Floor, front wall and ceiling of a robot's bag box, which slides in from the rear and comes out for service. The datum is the top of the plate under it, at the middle of the frame that its front wall meets. Separate side walls close it, 450 mm apart, and a rear panel with the door stands 402 mm behind the frame. Screw heads on the plate rise 8 mm, and a screen's bracket hangs down to 419 mm. The floor is supported at 150 mm either side, 59 and 309 mm back. Two pins on the plate, 289 mm back, guide the side walls from outside with 0.5 mm of play at each. The frame has M5 threads 190 mm either side at 84 mm up, and 120 mm either side at 349 mm. Bags weigh up to 10 kg, and the box must be set to the shells round it. Two a year.

One sheet can be all three walls: 5 mm ABS, routed flat and bent hot twice; a laser would melt its edges and raise poisonous fumes. That leaves no joint where bags scrape, and ABS bonds to the side walls and rear panel. The bends have 20 mm inside radius, easy to form and to wipe clean.

The floor's underside lies 12 mm over the plate, clear of the screw heads, and the ceiling's top at 408 mm, under the bracket. Inside, the height is 386 mm.

If all 100 N stand in the middle between the supports, a strip of floor 250 mm wide and 300 mm long bends with about 7 MPa, which ABS holds. The front wall has four 6.5 mm holes for the M5 screws. Their play of 1.5 mm, of which the pins leave 1 mm sideways, lets the box be shifted until its rear panel sits right in the shells.

CAD program (CadQuery, mm):

```python
"""Box wrap. x runs across, y to the rear and z up, from the robot's origin on the floor; the brief's datum lies at (0, -29, 496)."""

import cadquery as cq

SIDES = (1, -1)
CLEAR = {3: 3.4, 4: 4.5, 5: 5.5, 6: 6.6, 8: 9}  # ISO 273 clearance holes
BODY_REAR = 378
BOX_X, BOX_Y0, BOX_Z, BOX_T, BOX_R, PANEL_T = 225, -29, (508, 904), 5, 20, 5
BOX_SCREWS = [(s * x, z) for s in SIDES for x, z in ((190, 580), (120, 845))]

BOX_Y1 = BODY_REAR - PANEL_T


def block(inset, radius):
    """A block as wide as the wrap, inset from its outer faces and open to the rear, with its front edges rounded."""
    return (
        cq.Workplane("XY", origin=(0, BOX_Y0 + inset, BOX_Z[0] + inset))
        .box(
            2 * BOX_X,
            BOX_Y1 - BOX_Y0 - inset,
            BOX_Z[1] - BOX_Z[0] - 2 * inset,
            centered=(True, False, False),
        )
        .edges("|X and <Y")
        .fillet(radius)
    )


wrap = block(0, BOX_R + BOX_T).cut(block(BOX_T, BOX_R))
wrap = (
    wrap.copyWorkplane(cq.Workplane("XZ", origin=(0, BOX_Y0, 0)))
    .pushPoints(BOX_SCREWS)
    .hole(CLEAR[5] + 1, BOX_T)
)

result = wrap
```
